- Carries a robot's shoulder on its turning waist; 100 a year, dry hall.
- Datum: waist axis, heights from the floor, x forward, y across.
- Below: 400 mm deck, top face at 509; eleven M12 on a 376 circle. An upright motor, 156 square, stands 121 from the axis at 120° and lifts out; cables rise beside it.
- Shoulder axis along y at x 350, height 815. Reducer seat at y −60: 250 body, sixteen M10 on 274. Motor face at y −10: 130 spigot, four M10 on 165.
- Buffers: two M10, at radius 200, y −97, 150° and −62° from upright; 46 kN.
- The link arm swings on the shoulder from −45° to 125° from upright, its hub face at y −136. Its stop lug, at radius 186 to 226, reaches in to y −74 and meets the buffers.
- A 56 wide driver at radius 206 to 248 reaches down to 464 and pushes a stop block: 80 kN.
- Lifting pockets: four M12 a side at y ±230. Cable bracket: two M8 at y 125.
- Gauge pins, 6 mm, at waist and shoulder.
- Peak torque: waist 7.8, shoulder 9.3 kN·m.

The shoulder hangs 350 mm ahead of the waist and both joints take blows from their stops, so I want a closed, tough shell: ductile iron, sand cast. A hollow tower with walls of about 15 mm leans forward from a wide foot into a barrel of 380 mm diameter.

The mould parts at y = 0, through the waist axis, so the tower's sides, the barrel and the lugs all draw sideways. The core leaves a window above the upright motor and a way out for the cables.

The stop driver is cast on. Even with the 80 kN at its tip, 43 mm below its root, a section 42 × 56 mm sees 80,000 × 43 / 21,950 = 157 MPa, which this iron bears.

The shoulder motor sits in a 302 mm well, which leaves room round it for the heads of the reducer's sixteen screws, on their 274 circle, and for the drain and filler plugs. Only the deck face, the reducer and motor seats and the holes are machined. The rest stays as cast and is painted.

The part in FreeCAD (millimetres):

```python
"""Column."""

import math
import FreeCAD as App
import Part
from FreeCAD import Vector

SHOULDER_X = 350
SHOULDER_Z = 815
DRAFT = 0.03  # slope of cast walls
WAIST_GEAR_LENGTH, WAIST_GEAR_FLANGE_D, WAIST_GEAR_PCD, WAIST_GEAR_COUNT = 125, 400, 376, 12
SHOULDER_GEAR_FLANGE_D, SHOULDER_GEAR_FLANGE_TO, SHOULDER_GEAR_BODY_D = 295, 100, 250
SHOULDER_GEAR_PCD, SHOULDER_GEAR_COUNT = 274, 16
MILLED_PLAY = 0.1
LEAD_IN = 0.5
MAIN_MOTOR_SQUARE, MAIN_MOTOR_SPIGOT, MAIN_MOTOR_PCD = 156, 130, 165
MAIN_BUFFER_M, MAIN_BUFFER_STUD = 10, 18
PLUG_D = 14
GAUGE_D, GAUGE_DEPTH = 6, 8
BASE_SEAT = 360
DOG_W, DOG_FROM, DOG_TO, DOG_Z = 56, 206, 248, 464
RIM_R, RIM_Z, RIM_T = 333, 514, 16
DECK_T, COLUMN_FOOT = 24, 505
DECK_TOP = BASE_SEAT + WAIST_GEAR_LENGTH + DECK_T
TOWER = [(525, -250, 250, -250, 250, 2), (610, -240, 280, -226, 226, 2), (710, -195, 330, -178, 190, 2.1), (810, -75, 390, -108, 140, 2.3), (900, 70, 420, -58, 112, 2.6), (965, 215, 420, -40, 100, 3)]
TOWER_ROOM = [(550, -232, 240, -229, 232, 2), (610, -225, 264, -211, 211, 2), (710, -177, 312, -162, 175, 2.1), (810, -52, 330, -92, 126, 2.3), (900, 98, 330, -42, 98, 2.6)]
COLUMN_MOUTH = 340  # core opening over the deck
BARREL_R, BARREL_NEAR, BARREL_FAR, COLLAR_R, COLLAR_Y = 190, -50, 125, 166, -125
WELL_R, WELL_FLOOR = 151, -10
SHOULDER_OUT = -160  # y of the shoulder reducer's output face
SPUR_MODULE = 2.5
PINION_TEETH = 20
WHEEL_TEETH = 77
WAIST_MOTOR_ANGLE = 120
SPUR_CENTRES = SPUR_MODULE * (PINION_TEETH + WHEEL_TEETH) / 2
POCKET_Y = 230
POCKET_Z = 686
POCKET_BOLTS = [(x, POCKET_Z + dz) for x in (32, 72) for dz in (-35, 10)]
COLUMN_GLAND = (-15, 0, 966)
ANGLE_T = 4.76
ANGLE_R = 6
COLUMN_ANGLE_REACH = BARREL_FAR - ANGLE_R
COLUMN_ANGLE_BOLTS = [(20, -225), (42, -205)]
X, Y, Z = Vector(1, 0, 0), Vector(0, 1, 0), Vector(0, 0, 1)
PITCH = {8: 1.25, 10: 1.5, 12: 1.75, PLUG_D: 1.5}
CLEAR = {10: 11}


def polar(r, angle, centre=(0, 0)):
    return centre[0] + r * math.cos(math.radians(angle)), centre[1] + r * math.sin(math.radians(angle))


def frame(at, way, across=None):
    """A placement at a point with its normal along way; its x lies along the product's X, or along Z if the normal does."""
    if across is None:
        across = Z if abs(way.x) > 0.999 else X - way * way.x
    return App.Placement(Vector(at), App.Rotation(across, way.cross(across), way, "ZXY"))


def offset(plane, distance):
    return plane * App.Placement(Vector(0, 0, distance), App.Rotation())


def circle_of(plane, pcd, count, start=0):
    return [plane.multVec(Vector(*polar(pcd / 2, start + 360 * k / count))) for k in range(count)]


def holes(points, way, d, depth, kind="through"):
    """kind: through, flat (counterbore or spot face), ream, dowel (reamed, blind), tap (blind) or tap through."""
    return [(Vector(p), way, d, depth, kind) for p in points]


def radial(plane, r, angle):
    """A plane on the circle of that radius, facing outward."""
    at = plane.multVec(Vector(*polar(r, angle)))
    return frame(at, (at - plane.Base).normalize())


def sunk(faces, d, depth, kind="through"):
    """A hole at the origin of each face."""
    return [(f.Base, f.Rotation.multVec(Vector(0, 0, -1)), d, depth, kind) for f in faces]


def tap_drill(d, depth):
    """Diameter and depth of the core hole under a thread."""
    return round(d - PITCH[d] + 0.01, 1), depth + 3 * PITCH[d]


def spun(profile, plane=App.Placement()):
    """The solid of a (radius, height) profile about the plane's normal."""
    points = [Vector(r, 0, h) for r, h in profile]
    solid = Part.Face(Part.makePolygon(points + points[:1])).revolve(Vector(0, 0, 0), Vector(0, 0, 1), 360)
    solid.Placement = plane
    return solid


def bore(shape, seats):
    """Cuts the stepped bores of a table, each with a lead-in: its mouth's plane, then (diameter, depth) in turn."""
    for plane, *steps in seats:
        r = steps[0][0] / 2
        profile = [(0, 0.01), (r + LEAD_IN + 0.01, 0.01), (r, -LEAD_IN)]
        since = None
        for d, to in steps:
            if since is not None:
                profile.append((d / 2, -since))
            profile.append((d / 2, -to))
            since = to
        profile.append((0, -since))
        shape = shape.cut(spun(profile, plane))
    return shape


def drill(shape, rows):
    """Cuts the drilled, reamed and tapped holes of a table."""
    for kind in dict.fromkeys(row[4] for row in rows):
        cutters = []
        for at, way, d, end, _ in (row for row in rows if row[4] == kind):
            r = d / 2
            if kind in ("tap", "dowel"):
                core, deep = tap_drill(d, end) if kind == "tap" else (d - 0.2, end + 0.5)
                foot = [(r, end), (core / 2, end), (core / 2, deep), (0, deep + 0.3 * core)]
            else:
                foot = [(r, end), (0, end)]
            cutters.append(spun([(0, -0.01), (r, -0.01), *foot], frame(at, way)))
        shape = shape.cut(cutters)
    return shape


def outline(circles, grow=0.0):
    """The wire of a band laid anticlockwise round (u, v, radius) circles."""
    rings = [(Vector(u, v, 0), r + grow) for u, v, r in circles]
    normals = []
    for (a, ra), (b, rb) in zip(rings, rings[1:] + rings[:1]):
        normals.append(math.atan2((b - a).y, (b - a).x) - math.acos((ra - rb) / (b - a).Length))
    edges = []
    for k, (centre, r) in enumerate(rings):
        sweep = (normals[k] - normals[k - 1]) % math.tau
        ways = [Vector(math.cos(t), math.sin(t), 0) for t in (normals[k - 1], normals[k - 1] + sweep / 2, normals[k])]
        following, r_next = rings[(k + 1) % len(rings)]
        edges.append(Part.Arc(*(centre + w * r for w in ways)).toShape())
        edges.append(Part.LineSegment(centre + ways[2] * r, following + ways[2] * r_next).toShape())
    return Part.Wire(edges)


def corners(u0, u1, v0, v1, r):
    return [(u0 + r, v0 + r, r), (u1 - r, v0 + r, r), (u1 - r, v1 - r, r), (u0 + r, v1 - r, r)]


def drafted(circles, levels):
    """A loft through one outline at (level, grown by) steps: a side outline (x, z) at levels of y."""
    wires = []
    for s, grow in levels:
        wire = outline(circles, grow)
        wire.Placement = frame((0, s, 0), -Y)
        wires.append(wire)
    return Part.makeLoft(wires, True, True)


def plate(circles, thickness, plane):
    """Extrudes an outline."""
    solid = Part.Face(outline(circles)).extrude(Vector(0, 0, thickness))
    solid.Placement = plane
    return solid


def spline(points, first, last):
    """The cubic spline through points at parameters 0, 1, 2..., with the given derivatives at its ends."""
    n = len(points) - 1
    factors, terms = [0.0], [first]
    for k in range(1, n):
        f = 1 / (4 - factors[-1])
        terms.append(((points[k + 1] - points[k - 1]) * 3 - terms[-1]) * f)
        factors.append(f)
    slopes = [last]
    for f, term in zip(factors[:0:-1], terms[:0:-1]):
        slopes.append(term - slopes[-1] * f)
    slopes = [first] + slopes[::-1]
    after = [p + m * (1 / 3) for p, m in zip(points, slopes)]
    before = [p - m * (1 / 3) for p, m in zip(points, slopes)]
    poles = [points[0], after[0], *(after[k] * 2 - before[k + 1] for k in range(1, n)), before[n], points[n]]
    curve = Part.BSplineCurve()
    curve.buildFromPolesMultsKnots(poles, [4] + [1] * (n - 1) + [4], [float(k) for k in range(n + 1)], False, 3)
    return curve.toShape()


def rounded_section(s, u0, u1, v0, v1, n):
    """A rounded section at height s, widest at v = 0, from where both halves lean in by the draft. n: 2 an ellipse, 6 nearly square."""
    u, half, edges = (u0 + u1) / 2, (u1 - u0) / 2, []
    for high in (v1, v0):
        lean = DRAFT * abs(high)
        turns = [k * math.pi / 400 for k in range(401)]
        rise = [math.sin(t) ** (2 / n) if 0 < k < 400 else 0 for k, t in enumerate(turns)]
        fine = [(u + (half - lean * r) * math.copysign(abs(math.cos(t)) ** (2 / n), math.cos(t)), high * r) for t, r in zip(turns, rise)]
        run = [0.0]
        for a, b in zip(fine, fine[1:]):
            run.append(run[-1] + math.dist(a, b))
        spots = [fine[0]]
        for k in range(1, 12):
            at = run[-1] * k / 12
            i = sum(r <= at for r in run) - 1
            part = (at - run[i]) / (run[i + 1] - run[i])
            spots.append([a + (b - a) * part for a, b in zip(fine[i], fine[i + 1])])
        spots.append(fine[-1])
        ways = [Vector(-lean, way * high, 0).normalize() * (run[-1] / 12) for way in (1, -1)]
        edges.append(spline([Vector(p[0], p[1], s) for p in spots], *ways))
    return Part.Wire(edges)


def sculpted(rows, count=12):
    """A smooth loft through rows of sections, taken at even steps on curves that never overshoot the rows."""
    rates = [[(q - p) / (b[0] - a[0]) for p, q in zip(a, b)] for a, b in zip(rows, rows[1:])]
    slopes = [rates[0], *([2 * p * q / (p + q) if p * q > 0 else 0 for p, q in zip(a, b)] for a, b in zip(rates, rates[1:])), rates[-1]]
    wires = []
    for i in range(count):
        s = rows[0][0] + (rows[-1][0] - rows[0][0]) * i / (count - 1)
        k = min(sum(r[0] <= s for r in rows), len(rows) - 1) - 1
        h = rows[k + 1][0] - rows[k][0]
        t = (s - rows[k][0]) / h
        wires.append(rounded_section(*((1 - t) ** 2 * ((1 + 2 * t) * a + t * h * p) + t * t * ((3 - 2 * t) * b + (t - 1) * h * q) for a, b, p, q in zip(rows[k], rows[k + 1], slopes[k], slopes[k + 1]))))
    return Part.makeLoft(wires, True, False, False, 8)


WAIST_MOTOR_AT = frame((*polar(SPUR_CENTRES, WAIST_MOTOR_ANGLE), DECK_TOP), Z, Vector(*polar(1, WAIST_MOTOR_ANGLE)))


def level(z):
    return App.Placement(Vector(0, 0, z), App.Rotation())


def shoulder(y, way=Y, across=None):
    return frame((SHOULDER_X, y, SHOULDER_Z), way, across)


ANGLE_FOOT = frame((-ANGLE_R, 0, ANGLE_T + ANGLE_R), -X, Z)
COLUMN_ANGLE_AT = frame(Vector(COLUMN_GLAND) + Y * COLUMN_ANGLE_REACH, -Z, -Y)
COLUMN_CLAMP_BOLTS = [COLUMN_ANGLE_AT.multVec(ANGLE_FOOT.multVec(Vector(*p))) for p in COLUMN_ANGLE_BOLTS]
WAIST_GAUGE_ANGLE = 75
WAIST_GAUGE = polar(266, WAIST_GAUGE_ANGLE)


def stop_face(angle, radius, y, centre=(0, 0), sense=1):
    """The drafted face of a stop lug on a joint about Y: angle from upright toward the front, facing forward round the joint, or back if sense is -1."""
    x, z = polar(radius, 90 - angle, centre)
    u, w = polar(sense, -angle)
    return frame((x, y, z), Vector(u, -DRAFT, w).normalize())


def lug_levels(start, buffer_y, end):
    """A stop lug has its nominal outline at the buffer, and a chamfered end."""
    return [(y, DRAFT * (y - buffer_y) - less) for y, less in ((start, 0), (end + 2, 0), (end, 2))]


def lug(angle0, angle1, r0, r1, centre=(0, 0), r=10):
    """The outline of a lug between two angles and two radii."""
    return [(*polar(at, 90 - angle - way * math.degrees(math.asin(r / at)), centre), r) for angle, way, at in ((angle1, -1, r0), (angle1, -1, r1 - r), (angle0, 1, r1 - r), (angle0, 1, r0))]


SHOULDER = (SHOULDER_X, SHOULDER_Z)
SHOULDER_SEAT = SHOULDER_OUT + SHOULDER_GEAR_FLANGE_TO
STOP_R, COLUMN_STOP_Y, FRONT_STOP, REAR_STOP = 200, -97, 150, -62
COLUMN_STOPS = [stop_face(FRONT_STOP, STOP_R, COLUMN_STOP_Y, SHOULDER, -1), stop_face(REAR_STOP, STOP_R, COLUMN_STOP_Y, SHOULDER)]
SHOULDER_PLUGS = [frame(shoulder(WELL_FLOOR - 3).multVec(Vector(*polar(110, angle))), Y) for angle in (90, 305)]  # drain and filler
SHOULDER_GAUGE = (-100, -86)  # y and angle
WAIST_BOLTS = circle_of(level(DECK_TOP), WAIST_GEAR_PCD, WAIST_GEAR_COUNT, WAIST_MOTOR_ANGLE)  # the first lies under the motor, and ends in the deck
COLUMN_CASE_BOLTS = circle_of(shoulder(WELL_FLOOR - 5), SHOULDER_GEAR_PCD, SHOULDER_GEAR_COUNT)
FILLER = (-10, -104)  # the waist gearing's grease plug, from the motor's axis
COLUMN_SEATS = [
    (frame((0, 0, COLUMN_FOOT), -Z), (WAIST_GEAR_FLANGE_D + 2 * MILLED_PLAY, DECK_TOP - COLUMN_FOOT)),
    (shoulder(COLLAR_Y, -Y), (SHOULDER_GEAR_FLANGE_D + 5, SHOULDER_SEAT - COLLAR_Y), (SHOULDER_GEAR_BODY_D + MILLED_PLAY, WELL_FLOOR - 24.5 - COLLAR_Y)),
    (shoulder(WELL_FLOOR), (MAIN_MOTOR_SPIGOT + MILLED_PLAY, 22)),
]
COLUMN_HOLES = [
    *holes(WAIST_BOLTS[1:], Z, 12, 24, "tap"),
    *holes(COLUMN_CLAMP_BOLTS, -Y, 8, 14, "tap"),
    *holes([p + Y * 2 for p in COLUMN_CASE_BOLTS], -Y, 18, 2, "flat"),
    *holes(circle_of(shoulder(SHOULDER_SEAT), SHOULDER_GEAR_PCD, SHOULDER_GEAR_COUNT), Y, CLEAR[10], WELL_FLOOR - SHOULDER_SEAT - 4),
    *holes(circle_of(shoulder(WELL_FLOOR), MAIN_MOTOR_PCD, 4, 45), -Y, 10, 20, "tap through"),
    *(h for side in (-1, 1) for h in holes([(x, side * POCKET_Y, z) for x, z in POCKET_BOLTS], Y * -side, 12, 18, "tap")),
    *sunk(COLUMN_STOPS, MAIN_BUFFER_M, MAIN_BUFFER_STUD + 3, "tap"),
    *sunk(SHOULDER_PLUGS, PLUG_D, 17, "tap through"),
    *holes([(*WAIST_GAUGE, RIM_Z + 24)], -Z, GAUGE_D, 28, "ream"),
    *sunk([radial(shoulder(SHOULDER_GAUGE[0]), COLLAR_R + 1, SHOULDER_GAUGE[1])], GAUGE_D, GAUGE_DEPTH, "dowel"),
]


def column_skin():
    skin = sculpted(TOWER)
    skin = skin.cut(spun([(0, COLLAR_Y + 3), (174, COLLAR_Y + 3), (184, -260), (0, -260)], shoulder(0)))  # relief behind the link arm
    solids = [
        drafted([(150, 570, 45), (280, 570, 45), (*SHOULDER, BARREL_R), (*polar(160, 135, SHOULDER), 62), (100, 760, 45)], [(BARREL_NEAR, -7), (BARREL_NEAR + 6, -1.5), (0, 0), (BARREL_FAR - 10, -3.5), (BARREL_FAR, -13)]),
        # the collar's seam runs inside the front stop lug
        spun([(0, -20), (COLLAR_R + 3, -20), (COLLAR_R, COLLAR_Y + 3), (COLLAR_R - 3, COLLAR_Y), (0, COLLAR_Y)], shoulder(0, across=Vector(1, 0, -3).normalize())),
    ]
    for ear in (lug(FRONT_STOP, 168, 150, 234, SHOULDER), lug(186, 208, 150, 268, SHOULDER), lug(-80, REAR_STOP, 150, 234, SHOULDER)):  # stop lugs
        solids.append(drafted(ear, lug_levels(0, COLUMN_STOP_Y, COLLAR_Y + 1.5)))
    solids.append(drafted(lug(158, 192, 150, 205, SHOULDER), [(0, 2), (COLLAR_Y + 6, -1)]))
    solids.append(drafted(corners(8, 100, POCKET_Z - 72, POCKET_Z + 32, 12), [(-POCKET_Y, 0), (0, 6), (POCKET_Y, 0)]))  # pads for the fork pockets
    solids.append(spun([(0, COLUMN_FOOT), (216, COLUMN_FOOT), (222, RIM_Z - 6), (RIM_R - 3, RIM_Z + 4), (RIM_R, RIM_Z + 7), (RIM_R, RIM_Z + RIM_T - 3), (RIM_R - 3, RIM_Z + RIM_T), (200, RIM_Z + RIM_T + 12), (0, RIM_Z + RIM_T + 12)]))
    solids.append(drafted(corners(DOG_FROM, DOG_TO, DOG_Z, RIM_Z + 8, 4), [(-DOG_W / 2, -0.5), (0, 0), (DOG_W / 2, -0.5)]))
    rim = [(224, RIM_Z - 6, -1), (RIM_R - 9, RIM_Z + 3.4, -1), (RIM_R - 9, RIM_Z + RIM_T + 0.6, 1), (200, RIM_Z + RIM_T + 12, 1)]
    for side in (-1, 1):  # low ridges give the rim draft next to the parting
        solids.append(Part.makeLoft([Part.makePolygon([Vector(side * x, y, z + up * (1.2 - 0.018 * abs(y))) for x, z, up in rim + rim[:1]]) for y in (-56, 0, 56)], True, True))
    for solid in solids:
        skin = skin.fuse(solid)
    skin = skin.removeSplitter()
    skin = skin.cut(spun([(0, WELL_FLOOR), (98, WELL_FLOOR), (101, WELL_FLOOR - 3), (WELL_R - 4, WELL_FLOOR - 3), (WELL_R, WELL_FLOOR + 1), (WELL_R + 7, 220), (0, 220)], shoulder(0)))  # motor well
    return skin.cut(spun([(0, WELL_FLOOR - 20), (117, WELL_FLOOR - 20), (120, WELL_FLOOR - 24), (123, COLLAR_Y - 1), (0, COLLAR_Y - 1)], shoulder(0)))


def column_room(below=COLUMN_FOOT - 1, above=1000):
    room = sculpted(TOWER_ROOM)
    room = room.fuse(drafted([(150, 576, 29), (277, 576, 29), (*SHOULDER, BARREL_R - 15)], [(BARREL_NEAR + 16, 0), (BARREL_FAR - 16, -3)]))
    room = room.cut(Part.makeCylinder(BARREL_R - 10, 500, Vector(SHOULDER_X, -250, SHOULDER_Z), Y))
    half = MAIN_MOTOR_SQUARE / 2 + 5
    for solid in (
        Part.makeCylinder(COLUMN_MOUTH / 2, 575 - below, Vector(0, 0, below)),
        plate(corners(-half, half, -half, half, 24), above - DECK_TOP + 1, offset(WAIST_MOTOR_AT, -1)),  # window for the waist motor
        plate(corners(0, 2 * half, -half, half, 24), above - DECK_TOP - 90, offset(WAIST_MOTOR_AT, 90)),
        plate(corners(-SPUR_CENTRES - 40, 0, -40, 40, 38), above - 600, offset(WAIST_MOTOR_AT, 600 - DECK_TOP)),  # way out for the harness
        plate([(FILLER[0], 0, 22), (*FILLER, 22)], above - 570, offset(WAIST_MOTOR_AT, 570 - DECK_TOP)),  # way to the grease plug
    ):
        room = room.fuse(solid)
    return room.removeSplitter()


column = column_skin().cut(column_room())
column = bore(column, COLUMN_SEATS)
column = drill(column, COLUMN_HOLES)

result = column.removeSplitter()
Part.show(result)
```
